The motor of a small robot car stands upright with its shaft pointing down, and needs a worm on it. The shaft is 2 mm in diameter, knurled to 2.08 mm over the crests.

Heights are from the shaft's lower end. The axis of the driven gear is 1.8 mm above it and 13 mm away, at right angles. The gear is acetal with 42 straight teeth, module 0.5, 20 degree pressure angle, 22 mm over the tips and 19.4 mm across the roots. Screw heads begin at 8.8 mm and the floor is 10.7 mm below.

One turn of the worm must move the gear by one tooth, right-handed, and the wheel must not be able to turn the motor. Centres may end up 0.4 mm too wide. A grabbed wheel puts 5.7 N along the worm; the motor gives at most 2.8 mN m. It runs dry. Pupils press it on in a vice, with no way to gauge depth. We need 100,000 a year.

The centres fix the size: 13 less the gear's 10.5 mm radius leaves a 5 mm pitch diameter. With one start the lead angle's tangent is 0.5 / 5 = 0.1, well below the 0.21 expected from dry friction, so the wheel can't drive it back.

The thread stands 0.6 mm above the pitch line, more than the usual 0.5, to keep enough contact if the centres are wide. That makes 6.2 mm outside. The root leaves 0.8 mm of wall round the bore.

I choose PA6 because it differs from the acetal gear. The mould splits along the axis and a pin forms the bore.

The bore is blind, 6.8 mm deep over a 1.2 mm floor, so the worm is in place when the shaft bottoms. It is 1.98 mm in diameter, 0.1 mm tight on the crests. The worm is 8 mm long and reaches 3 mm below the gear's axis and 5 mm above it, while contact needs less than 2 mm either way.

CAD program (build123d, mm):

```python
"""Worm. Centred on z = 0, where its groove faces -x; the bore opens upward, and the shaft's lower end stops at z = -2.8."""

from math import pi, radians, tan
from build123d import *

MODULE = 0.5
PRESSURE_ANGLE = 20
ADDENDUM = MODULE
WORM_ADDENDUM = 1.2 * MODULE  # a long thread keeps the contact ratio over 1.2 with the centres 0.4 too wide
TIP_CLEARANCE = 0.2
THINNING = 0.08  # off each tooth and off the worm's thread, whose slant in the straight teeth leaves 0.08 of backlash
WORM_PITCH_D = 5  # the 5 mm worm, 6.2 over its thread
WORM_L = 8
WORM_FLOOR = 1.2  # the bore is blind, and the shaft's end stops on it
WORM_BORE_L = WORM_L - WORM_FLOOR
ROOT_R = 0.15
WORM_LEAD = pi * MODULE  # one start, right hand
KNURL_D = 2.08  # over the crests of the motor shaft's knurl
PRESS_BORE_D = KNURL_D - 0.1  # 0.1 tight on the crests, 0.02 on the plain shaft
LEAD_IN = 0.3


def bore_mouths(part, diameter):
    """The round edges of a bore along z, lowest first."""
    return part.edges().filter_by(GeomType.CIRCLE).filter_by(lambda e: abs(e.radius - diameter / 2) < 0.001).sort_by(Axis.Z)


root_r, tip_r = WORM_PITCH_D / 2 - ADDENDUM - TIP_CLEARANCE, WORM_PITCH_D / 2 + WORM_ADDENDUM
clear_r = tip_r + 0.1
turns = int(WORM_L / WORM_LEAD / 2) + 1

def half(r):
    return WORM_LEAD / 4 + THINNING / 2 + (r - WORM_PITCH_D / 2) * tan(radians(PRESSURE_ANGLE))

with BuildPart() as groove:
    with BuildSketch(Plane.XZ) as gap:
        Polygon((root_r, -half(root_r)), (clear_r, -half(clear_r)), (clear_r, half(clear_r)), (root_r, half(root_r)), align=None)
        fillet(gap.vertices().group_by(Axis.X)[0], ROOT_R)
    with BuildLine():
        Helix(WORM_LEAD, WORM_LEAD, WORM_PITCH_D / 2)
    sweep(is_frenet=True)
with BuildPart() as worm:
    Cylinder(tip_r, WORM_L, rotation=(0, 0, 45))
    chamfer(worm.edges().filter_by(GeomType.CIRCLE), WORM_ADDENDUM)
    for turn in range(-turns, turns + 1):
        with Locations((0, 0, (turn - 0.5) * WORM_LEAD)):
            add(groove.part, mode=Mode.SUBTRACT)
    with Locations((0, 0, WORM_L / 2)):
        Hole(PRESS_BORE_D / 2, WORM_BORE_L)
    chamfer(bore_mouths(worm, PRESS_BORE_D)[-1], LEAD_IN)

result = worm.part
```
